- Frames the window of an outdoor camera and keeps the camera's own infrared light out of its lens.
- Datum: inner face of the front cover, on the lens axis, z forwards.
- Cover: 2.5 to 2.7 mm thick here, opening 30.7 x 21.7 mm with 5 mm corners; the part goes in from behind and is bonded watertight.
- Lens: 14 mm wide, front at z = 2.4; its glass is 9.2 mm wide with the edge at z = 1.7. It must not be touched. View 81° x 56°.
- Window: glass 27.2 x 18.2 x 1 mm, corners 3.2 mm, bonded in from the front.
- Behind: a foam ring presses forwards at z = -2.9.
- Light pipe: 1.5 mm wide, 11.5 mm to the side, from z = -3.6 to 3.4.
- Emitters: 850 nm, 17 mm below the axis.
- Rain and sun, -25 to 45 °C.
- 50,000 a year.

Everything here is about light, so the material is a black PC that is opaque to infrared as well. It is injection moulded and hollowed from behind, which keeps the wall under the steps near 2 mm. Frame and flange are thicker, up to about 2.9 mm, and the rim round the glass is about 1.3 mm.

The frame is 30.4 x 21.4 mm and fits the cover's opening with 0.15 mm all round. A flange 1.6 mm wider on each side, 2.9 mm thick, is bonded behind the cover, which gives the glue a face 1.35 mm wide besides the edge of the opening, which is 2.5 to 2.7 mm deep. Its rear face meets the foam.

The window sits 0.2 mm below the front edge. Behind it the opening is 15.6 mm high. The lens's edge ray at 28° needs 4.6 + 2.7 × tan 28° = 6.0 mm above the axis, and 7.8 mm is there.

To the left and right of the lens, five steps, about 1 mm wide and 0.45 mm high, catch stray light. The lens passes through a 15.2 mm hole with 0.6 mm of air. A small port takes the light pipe.

The part in FreeCAD (millimetres):

```python
"""Lens hood. z = 0 is the flange's rear face, 2.9 mm behind the cover's inner face."""

import math

import FreeCAD as App
import Part
from FreeCAD import Vector

FRAME_W, FRAME_H, FRAME_ROUND, HOOD_H = 30.4, 21.4, 4.8, 8.5
GLASS_INSET = 1.6
GLASS_SEAT = 7.3
VIEW_INSET = 2.8
STEPS, STEP_R, STEP_PITCH, STEP_FLOOR, STEP_RISE = 5, 8.2, 1, 4.6, 0.45
SENSOR_X, SENSOR_PORT = -11.5, 1.5
LENS_D = 14
LENS_PLAY = 0.6
HOOD_FLANGE = 2.9


def turned(*points):
    """The solid of revolution about z of an outline of (radius, z)."""
    outline = [Vector(r, 0, z) for r, z in points]
    face = Part.Face(Part.makePolygon(outline + outline[:1]))
    return face.revolve(Vector(0, 0, 0), Vector(0, 0, 1), 360)


def frame_outline(inset, z):
    x, y = FRAME_W / 2 - FRAME_ROUND, FRAME_H / 2 - FRAME_ROUND
    corners = [(x, y), (-x, y), (-x, -y), (x, -y)]
    arcs = [
        Part.makeCircle(
            FRAME_ROUND - inset, Vector(cx, cy, z), Vector(0, 0, 1), 90 * i, 90 * (i + 1)
        )
        for i, (cx, cy) in enumerate(corners)
    ]
    edges = []
    for i, arc in enumerate(arcs):
        before = arcs[i - 1]
        start = before.valueAt(before.LastParameter)
        end = arc.valueAt(arc.FirstParameter)
        edges += [Part.makeLine(start, end), arc]
    return Part.Wire(edges)


def frame_block(inset, z, height, taper):
    top_inset = inset + height * math.tan(math.radians(taper))
    return Part.makeLoft(
        [frame_outline(inset, z), frame_outline(top_inset, z + height)], True, True
    )


def hood_room():
    """The hollow behind the hood's steps"""
    return frame_block(2, 0, HOOD_H, 2).common(
        turned(
            (0, 0),
            (20, 0),
            (20, STEP_FLOOR + 0.4),
            (13, STEP_FLOOR + 0.4),
            (STEP_R, STEP_FLOOR - 1.7),
            (0, STEP_FLOOR - 1.7),
        )
    )


def make_lens_hood():
    stairs = [
        (STEP_R + (k // 2) * STEP_PITCH + k % 2 * 0.05, STEP_FLOOR + (k + 1) // 2 * STEP_RISE)
        for k in range(2 * STEPS)
    ]
    # steps that catch stray light
    view = turned(
        (0, STEP_FLOOR), *stairs, (20, stairs[-1][1]), (20, HOOD_H), (0, HOOD_H)
    ).common(frame_block(VIEW_INSET + 0.1, STEP_FLOOR, HOOD_H, -2))

    lens_r = LENS_D / 2 + LENS_PLAY
    lens_bore = turned((0, 0), (lens_r, 0), (lens_r + 0.15, HOOD_H), (0, HOOD_H))
    port_r = SENSOR_PORT / 2
    sensor_bore = turned(
        (0, 0), (port_r - 0.02, 0), (port_r + 0.08, HOOD_H), (0, HOOD_H)
    ).translated(Vector(SENSOR_X, 0, 0))

    frame = frame_block(0, HOOD_FLANGE, HOOD_H - HOOD_FLANGE, 2)
    top = max(frame.Faces, key=lambda face: face.CenterOfMass.z)
    return (
        frame.makeFillet(0.5, top.Edges)
        .fuse(frame_block(-1.6, 0, HOOD_FLANGE, 2))  # flange, bonded behind the cover
        .cut(hood_room())
        .cut(view)
        .cut(frame_block(GLASS_INSET - 0.15, GLASS_SEAT, 2, -2))
        .cut(lens_bore)
        .cut(sensor_bore)
        .removeSplitter()
    )


result = make_lens_hood()
Part.show(result)
```
